Between a worm gearmotor and the plate that holds the large gear, this part carries the pinion's bearings, because the gearmotor's own shaft can't take the tooth force. Datum is the shaft's axis and the gearmotor's face. The plate lies parallel, 20 mm away. The gearmotor is 58 × 40 mm, from x = −40 to 18, with M4 threads at x = −35 and 13, y = ±15. The plate has holes for 4 mm dowels at x = −18, y = ±12, which set the gears' centre distance. Two 6803 bearings (17 × 26 × 5) sit at heights 1.5 and 14, parted by a sleeve, under a 32 mm retaining ring 1 mm thick. The teeth push sideways with up to 430 N, 43 mm up. Two are needed a year.

The tooth force acts well beyond the bearings, so they must be far apart and truly in line. With centres 12.5 mm apart, the upper one takes 430 × 39 / 12.5 = 1.3 kN. Both therefore sit in one 26 mm bore, made in a single pass from the plate's side. It stops at a lip 1.5 mm thick with a 23 mm opening, which holds the lower outer ring. At the other end a recess of 32.2 × 1 mm takes the retaining ring flush.

The block has the gearmotor's own outline, 58 × 40 mm, sawn from 6061 flat bar 20 mm thick. Four 4.5 mm holes let long screws clamp plate, block and gearmotor together. The dowel holes are 0.02 mm tight, so the dowels stay in this part when the drive is taken off.

The model, in CadQuery:

```python
"""Pinion carrier."""

import cadquery as cq

CLEAR = {2: 2.4, 3: 3.4, 4: 4.5, 5: 5.5, 6: 6.6, 8: 9, 10: 10.2}  # clearance holes
BEARINGS = {  # bore, outside, width, inner ring
    "6001": (12, 28, 8, 17.1), "6002": (15, 32, 9, 20.4), "6005": (25, 47, 12, 32), "6201": (12, 32, 10, 18.4), "6202": (15, 35, 11, 21.4),
    "6803": (17, 26, 5, 19.6), "6804": (20, 32, 7, 23.8), "6904": (20, 37, 9, 25.4),
}
PRESS = 0.02

WORM_GEAR_MOTOR_BOX_L = 58  # gearbox length
WORM_GEAR_MOTOR_BOX_W = 40  # gearbox width
WORM_GEAR_MOTOR_END = 18  # from the shaft to the gearbox's far end
WORM_GEAR_MOTOR_HX = 48  # fixing holes, along the gearbox
WORM_GEAR_MOTOR_HY = 30  # fixing holes, across
WORM_BOX_X = WORM_GEAR_MOTOR_END - WORM_GEAR_MOTOR_BOX_L / 2
CARRIER_T, CARRIER_LIP, CARRIER_BEARINGS_Z = 20, 23, (1.5, 14)  # two bearings 6803 keep the teeth's force off the gearmotor's shaft
RETAINER = (22, 32, 1)  # a shim ring DIN 988 between carrier and plate keeps the bearings in
CARRIER_DOWELS = [(-18, -12), (-18, 12)]  # they set the centre distance


def make_pinion_carrier():
    return (
        cq.Workplane("XY")
        .box(WORM_GEAR_MOTOR_BOX_L, WORM_GEAR_MOTOR_BOX_W, CARRIER_T, centered=(True, True, False))
        .translate((WORM_BOX_X, 0, 0))
        .faces(">Z").workplane(origin=(0, 0, CARRIER_T))
        .cboreHole(CARRIER_LIP, BEARINGS["6803"][1], CARRIER_T - CARRIER_BEARINGS_Z[0])
        .faces(">Z").workplane(origin=(0, 0, CARRIER_T))
        .hole(RETAINER[1] + 0.2, RETAINER[2])
        .faces(">Z").workplane(origin=(WORM_BOX_X, 0, CARRIER_T))
        .rarray(WORM_GEAR_MOTOR_HX, WORM_GEAR_MOTOR_HY, 2, 2)
        .hole(CLEAR[4])
        .faces(">Z").workplane(origin=(0, 0, CARRIER_T))
        .pushPoints(CARRIER_DOWELS)
        .hole(4 - PRESS)
    )


result = make_pinion_carrier()
```
